This arm carries a drone's front left motor and folds 100° aft; 5,000 a year. The datum is the motor axis at its seat. Open, the arm points 12.7° forward of the drone's left; outward, inboard and forward are taken along and across the arm. The motor has three M2 threads on a 15 mm circle and a 25 mm bell. Level with the seat, 126.5 mm inboard and 1.9 mm forward, stands a steel hinge barrel, Ø9.5 and 14.9 mm tall, leaning 7° to the drone's left; its pin, with shim and clip, ends 17.1 mm up. The barrel's ear has a hole for a 2.5 mm thread-forming screw 9.5 mm toward the motor, upper face 2.3 mm up. Round the hinge the body's side has a pocket, square to the drone: from the foot of the hinge axis it reaches 12.8 mm to the right, 7.5 mm forward and 16 mm aft, with an overhang 21 mm above the datum. Beyond the pocket the side stands 10 to 12 mm to the right of the leaning axis. A Ø22 lamp board lies 7.2 mm below the seat, a cap closes 11.5 mm below, and a 2.4 mm light guide faces 35° forward of outward. Three 1.4 mm wires, two of 0.6 and a 0.8 coax run inside. Thrust is 6.2 N, torque 0.09 N m, and hirers drop it.

Thrust is modest: 6.2 N x 117 mm is 725 N mm just outboard of the barrel's screw. As an open channel there, with a section modulus of about 140 mm³, the arm sees 5 MPa. Stiffness and drops matter more, so I mould it in PA6-GF30 with 1.2 mm walls.

The channel opens downward, which lets the core leave straight and the wires be laid in before a strip closes it. The root must reach over the barrel while the motor seat lies level with the barrel's foot, so the beam falls about 6° outward. It tapers from about 15 x 17 mm to 11 x 14 mm.

The root's tail is rounded to 12.3 mm about the hinge, so it turns clear of the body. The barrel's socket follows its 7° lean on the side that thrust presses, and draws straight on the other. The Ø29 pod has a 1.4 mm motor deck and a central boss below for the cap's screw. Slides form the openings in its flank.

The part in FreeCAD (millimetres):

```python
"""Front left arm. The origin lies on the motor axis, 38 mm below the motor's seat; x runs outward along the arm, y aft across it, z up."""

import math
import FreeCAD as App
import Part
from FreeCAD import Vector

WALL, DRAFT = 1.2, 1.0
PILOT, CLEAR, BOSS_D = 1.6, 2.3, 4.0  # for 2 mm thread-forming screws
HINGE_PILOT = 2.0
HINGE_BOSS_D = 5.0
SEAM_W, SEAM_DEEP, PINHOLE_D = 0.5, 0.2, 1.4
RECESS_DEEP = 0.45
MOTOR_AT = (167, -72)
ARM_TURN = -12.7
LAMP_TURN = -48
ARM_ROWS = [(-141, 7.8, 41.6, 58.3), (-21, 5.7, 30.7, 44.9)]
NECK_ROWS = [(-17.5, 6, 29.5, 42.3), (-14.5, 6.8, 28, 40.7), (-10, 8.4, 27.5, 40.3)]
ARM_SEAM_X = -124.5
STRIP_X, STRIP_T, ARM_CHAMFER, ARM_LEAN = -111.5, 1.2, 1.7, 1.2
TAIL_R, NECK_NOTCH = 12.3, (-19.8, -16.4, 2.4)
POD_D, POD_Z, POD_DECK = 29, (26.5, 41), (36.6, 38)
POD_WINDOW, POD_HOLES, POD_EYE_Z, DRAIN_D = -33, (-66, 44), 31, 2  # degrees from the lamp
LAMP_W = 2.4
LAMP_TOP = 33
LENS_R = 12.9
LAMP_BOARD_Z = 30
LAMP_BOARD_T = 0.8
FRONT_TILT = 7
HINGE_AT = (43.2, -46, 38)
PIN_L = 17.1
SEAT_S = 2.3
BARREL_END = 14.9
SHIM_T = 0.8
BARREL_D = (9.5, 9.25)
EAR_R = 9.5
BELL_D = 25
MOTOR_BOLTS = (0, 120, 240)
MOTOR_BOLT_R = 7.5


def slope(angle):
    return math.tan(math.radians(angle))


def polar(radius, angle):
    return radius * math.cos(math.radians(angle)), radius * math.sin(math.radians(angle))


def symmetric(half):
    """A whole outline from its +x half."""
    return [*half, *((-x, y) for x, y in reversed(half))]


def rectangle(x0, x1, y0, y1):
    return [(x0, y0), (x1, y0), (x1, y1), (x0, y1)]


def outline(points, radius=0):
    """A closed wire in x and y; only square corners can be rounded."""
    corners = [Vector(x, y, 0) for x, y in points]
    if not radius:
        return Part.makePolygon([*corners, corners[0]])
    arcs = []
    for a, b, c in zip([corners[-1], *corners], corners, [*corners[1:], corners[0]]):
        m, n = (a - b).normalize() * radius, (c - b).normalize() * radius
        arcs.append((b + m, b + (m + n) * (1 - math.sqrt(0.5)), b + n))
    edges = []
    for arc, following in zip(arcs, [*arcs[1:], arcs[0]]):
        edges += [Part.Arc(*arc).toShape(), Part.makeLine(arc[2], following[0])]
    return Part.Wire(edges)


def flared(x0, x1, y0, y1, z0, z1, draft=DRAFT, radius=0):
    """A prism that has this rectangle at z0 and widens toward z1."""
    by = (z1 - z0) * slope(draft)
    foot = outline(rectangle(x0, x1, y0, y1), radius)
    head = outline(rectangle(x0 - by, x1 + by, y0 - by, y1 + by), radius and radius + by)
    return Part.makeLoft([foot.translated(Vector(0, 0, z0)), head.translated(Vector(0, 0, z1))], True, True)


def across(points, x0, x1):
    """An outline in y and z, drawn from x0 to x1."""
    corners = [Vector(x0, y, z) for y, z in points]
    return Part.Face(Part.makePolygon([*corners, corners[0]])).extrude(Vector(x1 - x0, 0, 0))


def lengthwise(points, y0, y1, radius=0):
    """An outline in x and z, drawn from y0 to y1."""
    wire = outline(points, radius).rotated(Vector(0, 0, 0), Vector(1, 0, 0), 90).translated(Vector(0, y0, 0))
    return Part.Face(wire).extrude(Vector(0, y1 - y0, 0))


def block(x0, x1, y0, y1, z0, z1):
    return Part.makeBox(x1 - x0, y1 - y0, z1 - z0, Vector(x0, y0, z0))


def rod(start, way, d, length):
    return Part.makeCylinder(d / 2, length, Vector(*start), Vector(*way))


def peg(x, y, z0, z1, d, draft=DRAFT):
    """A boss or cored hole of diameter d at z0 that widens toward z1."""
    start, way, high = Vector(x, y, z0), Vector(0, 0, 1 if z1 > z0 else -1), abs(z1 - z0)
    if not draft:
        return Part.makeCylinder(d / 2, high, start, way)
    return Part.makeCone(d / 2, d / 2 + high * slope(draft), high, start, way)


def pilot(x, y, mouth_z, end_z, d=PILOT):
    """The cored hole for a thread-forming screw."""
    return peg(x, y, mouth_z, end_z, d + 0.1, -0.6)


def turned(points):
    """An outline of radius and z, revolved."""
    corners = [Vector(r, 0, z) for r, z in points]
    return Part.Face(Part.makePolygon([*corners, corners[0]])).revolve(Vector(0, 0, 0), Vector(0, 0, 1), 360)


def hinge_in_arm():
    arm_place = App.Placement(Vector(*MOTOR_AT, 0), App.Rotation(Vector(0, 0, 1), ARM_TURN))
    hinge_place = App.Placement(Vector(*HINGE_AT), App.Rotation(Vector(0, 1, 0), FRONT_TILT))
    return arm_place.inverse() * hinge_place


def arm_row(x):
    a, b = ARM_ROWS
    return tuple(p + (q - p) * (x - a[0]) / (b[0] - a[0]) for p, q in zip(a, b))


def beam(rows, wall=0):
    """A chamfered beam through rows, whose sides lean in from the underside; with a wall, its channel."""
    sections = []
    for x, half, low, top in rows:
        top, low, cut = top - wall, low - 4, ARM_CHAMFER - 0.55 * wall
        foot = half - wall + 4 * slope(ARM_LEAN)
        head = foot - (top - cut - low) * slope(ARM_LEAN)
        corners = [Vector(x, y, z) for y, z in symmetric([(foot, low), (head, top - cut), (head - cut, top)])]
        sections.append(Part.makePolygon([*corners, corners[0]]))
    return Part.makeLoft(sections, True, True)


def under_arm():
    """All that lies below the arm's rim: root, the rebate for the strip, neck and pod."""
    start, end = arm_row(STRIP_X), ARM_ROWS[1]
    root_z = start[2] - 1
    rim = [(-200, root_z), (start[0] - 0.2, root_z), (start[0], start[2] + STRIP_T), (end[0], end[2] + STRIP_T), (end[0] + 0.1, end[2]),
           *((x, low) for x, _, low, _ in NECK_ROWS[:2]), (-13.2, POD_Z[0]), (50, POD_Z[0]), (50, 0), (-200, 0)]
    root = block(-60, 60, -60, 60, -15, SEAT_S).transformed(hinge_in_arm().toMatrix())
    root = root.common(block(-200, start[0] - 0.1, -50, 50, 0, 60))
    return lengthwise(rim, -50, 50).fuse(root).removeSplitter()


def pod_room():
    return peg(0, 0, POD_DECK[0], POD_Z[0] - 1, POD_D - 2 * WALL - 0.45)


def lamp_notch():
    notch = across(symmetric([(LAMP_W / 2 + 0.2, POD_Z[0] - 1), (LAMP_W / 2 + 0.08, LAMP_TOP + 0.1)]), LENS_R - 0.5, POD_D / 2 + 0.5)
    return notch.rotated(Vector(0, 0, 0), Vector(0, 0, 1), LAMP_TURN - ARM_TURN)


def on_pod(angle):
    return Vector(*polar(POD_D / 2, LAMP_TURN - ARM_TURN + angle), POD_EYE_Z)


def side_eyes():
    """The square lamp window and a drain in the pod's flank, and the front arm's pinhole."""
    window, drain = on_pod(POD_WINDOW), on_pod(POD_HOLES[0])
    x, half, _, top = arm_row(ARM_SEAM_X - 4)
    return [lengthwise(rectangle(window.x - 2, window.x + 2, window.z - 1.8, window.z + 1.8), -POD_D, window.y + 3.2, 0.6),
            rod((drain.x, -POD_D, drain.z + 1), (0, 1, 0), DRAIN_D, POD_D + drain.y + 3.2),
            rod((x, -POD_D, top - 7), (0, 1, 0), PINHOLE_D, POD_D - half + 0.42)]


def end_eye():
    drain = on_pod(POD_HOLES[1])
    return rod((POD_D, drain.y, drain.z + 1), (-1, 0, 0), DRAIN_D, POD_D - drain.x + 2.2)


def root_trim(inset=0):
    """What is left of the root: a round tail that turns in the front pocket."""
    axis = hinge_in_arm().multVec(Vector(0, 0, 10))
    tail = peg(axis.x, axis.y, 65, 30, 2 * (TAIL_R - inset) - 0.6)
    return tail.fuse(block(axis.x, 30, -20, 20, 20, 70)).removeSplitter()


def ear_hole():
    """Where the barrel's screw enters the arm."""
    return hinge_in_arm().multVec(Vector(*polar(EAR_R, ARM_TURN), SEAT_S))


def hinge_seat():
    """The room that the barrel and its screws take in the arm."""
    place, r0, r1 = hinge_in_arm(), BARREL_D[0] / 2 + 0.04, BARREL_D[1] / 2 + 0.04
    ear = ear_hole()
    # The socket bears on the leaning barrel where thrust presses it, and is drawn straight down on the other side
    low, end = place.Base, place.multVec(Vector(0, 0, BARREL_END + SHIM_T))
    lean = (BARREL_END + SHIM_T) * math.sin(math.radians(FRONT_TILT))
    rows = [(low.z, lean, r0 + 0.08), (end.z, 0, r1), (end.z + 3, 0, r1 - 0.1)]
    ovals = []
    for z, back, r in rows:
        level = App.Placement(Vector(end.x, end.y, z), App.Rotation(Vector(0, 0, 1), -ARM_TURN))
        ovals.append(outline(rectangle(-r - back, r, -r, r), r - 0.05).transformed(level.toMatrix()))
    socket = Part.makeLoft(ovals, True, True)
    socket = socket.common(block(-9, 9, -9, 9, -2, PIN_L + 0.3).transformed(place.toMatrix()))
    return [socket, pilot(ear.x, ear.y, ear.z - 1, ear.z + 7, HINGE_PILOT)]


def wire_gate():
    """The notch by which the wires leave the root."""
    x = hinge_in_arm().Base.x
    gate = lengthwise([(x - 16, 35), (x - 0.3, 35), (x - 0.7, 53), (x - 16, 53)], -1, 12)
    return gate.common(across([(4.2, 35), (12, 35), (12, 54), (4.5, 54)], x - 17, x))


def make_front_left_arm():
    arm_rows = ARM_ROWS + NECK_ROWS
    x, boss = hinge_in_arm().Base.x, ear_hole()

    channel = beam(arm_rows, WALL).common(root_trim(WALL))
    channel = channel.cut(peg(boss.x, boss.y, 34, 60, HINGE_BOSS_D, 0.6))
    channel = channel.cut(flared(boss.x - 0.5, boss.x + 0.5, boss.y - 8, boss.y, 34, 60, 0.5))  # the wires run on the other side
    channel = channel.cut(flared(x - 5.4, x + 7.6, -12, 4.3, 38, 60, 0.5, 3))

    body = beam(arm_rows).common(root_trim())
    body = body.fuse(turned([(0, POD_Z[0]), (POD_D / 2, POD_Z[0]), (POD_D / 2 - 0.25, POD_Z[1] - 0.5), (POD_D / 2 - 0.7, POD_Z[1]), (0, POD_Z[1])]))
    body = body.cut(under_arm())
    body = body.cut(channel.cut(peg(0, 0, POD_DECK[0] - 0.4, 60, POD_D - 0.6, 0)))
    body = body.cut([pod_room(), peg(0, 0, POD_DECK[1], POD_Z[1] + 5, BELL_D + 1.1)])

    # Motor screws, wire way and the boss for the cap
    body = body.cut([peg(*polar(MOTOR_BOLT_R, a), POD_DECK[0] - 1, POD_DECK[1] + 1, CLEAR, 0) for a in MOTOR_BOLTS])
    body = body.cut(block(-11.8, -6.4, -2.6, 2.6, POD_DECK[0] - 1, POD_DECK[1] + 1))
    body = body.fuse(peg(0, 0, LAMP_BOARD_Z + LAMP_BOARD_T, POD_DECK[0] + 0.3, BOSS_D))
    body = body.cut(pilot(0, 0, LAMP_BOARD_Z + LAMP_BOARD_T, POD_DECK[0] + 0.6))

    for room in [lamp_notch(), *side_eyes(), end_eye(), wire_gate(), *hinge_seat()]:
        body = body.cut(room)
    x0, x1, half = NECK_NOTCH
    body = body.cut(block(x0, x1, -half, half, POD_Z[1], 50).cut(beam(arm_rows, RECESS_DEEP)))
    for x in (ARM_SEAM_X, ARM_ROWS[1][0] - 1):
        rows = [arm_row(x - 1), arm_row(x + 1)]
        body = body.cut(block(x, x + SEAM_W, -12, 12, 20, 70).cut(beam(rows, SEAM_DEEP)))
    return body.removeSplitter()


result = make_front_left_arm()
Part.show(result)
```
